Used air from a pilot valve leaves at the back of its steel core and has to be led forward again into the valve body.

Take the core's axis and the body's rear face as datum.
- The core ends 21.3 mm behind the face, with an axial bore of 1.55 mm. The joint there is sealed with adhesive.
- The body's inlet is parallel to the core, 5.4 mm to the side and 4.3 mm above. It has a gland 3.1 mm wide and 1.7 mm deep for an O-ring of 1.5 × 1 mm, then a 1.7 mm hole.
- Resin is moulded round the path under pressure, and none may get in.
- The resin ends 26.5 mm behind the face and must cover the path.
- The core's vent hole is 0.5 mm; the path should not throttle it.
- 140,000 are needed a year.

A channel moulded in the resin would need a core that turns through 180 degrees and could not be pulled out. A metal tube left in the resin solves that. It is soft brass C260, 1.5 mm outside with a 0.25 mm wall. The 1.0 mm bore has four times the area of the 0.5 mm vent.

The two axes are √(5.4² + 4.3²) = 6.9 mm apart, so one half-turn with a 3.45 mm radius joins them, in a tilted plane. The outer fibre stretches by about 0.75 / 3.45 = 22%, which annealed brass allows. The bend's back lies 25.5 mm behind the body's face, with 1 mm of resin over it.

One end goes 3 mm into the core for the adhesive. The other stands 3 mm into the body, through the O-ring and 1.3 mm into the hole behind it, which steadies it.

The part in build123d (millimetres):

```python
"""Exhaust tube.

The body's rear face lies at x = SEAM_X, with +x to the rear; the core's axis lies at y = 0, z = COIL_Z.
"""

from math import hypot
from build123d import *

SEAM_X = 83.5
COIL_Z = 36.5
POLE_T = 3.5
CHEEK = 0.8
COIL_L = 14.7
COIL_X = SEAM_X + POLE_T + CHEEK
COIL_END = COIL_X + COIL_L
BOBBIN_END = COIL_END + CHEEK
CORE_LIP = 0.6
CORE_PIN_L = 0.9
CORE_END = BOBBIN_END + CORE_LIP + CORE_PIN_L
RETURN_Y, RETURN_RISE, RETURN_D, RETURN_WALL, RETURN_GRIP = 5.4, 4.3, 1.5, 0.25, 3
RETURN_R = hypot(RETURN_Y, RETURN_RISE) / 2


def across(x):
    """Sketches in (y, z); extrudes toward +x."""
    return Plane.YZ.offset(x)


bore = Mode.SUBTRACT

with BuildPart() as tube:
    with BuildLine(Plane((0, 0, COIL_Z), x_dir=(1, 0, 0), z_dir=(0, -RETURN_RISE, RETURN_Y))):
        Line((CORE_END - RETURN_GRIP, 0), (CORE_END, 0))
        CenterArc((CORE_END, RETURN_R), RETURN_R, -90, 180)
        Line((CORE_END, 2 * RETURN_R), (SEAM_X - RETURN_GRIP, 2 * RETURN_R))
    with BuildSketch(across(CORE_END - RETURN_GRIP)):
        with Locations((0, COIL_Z)):
            Circle(RETURN_D / 2)
            Circle(RETURN_D / 2 - RETURN_WALL, mode=bore)
    sweep()

result = tube.part
```
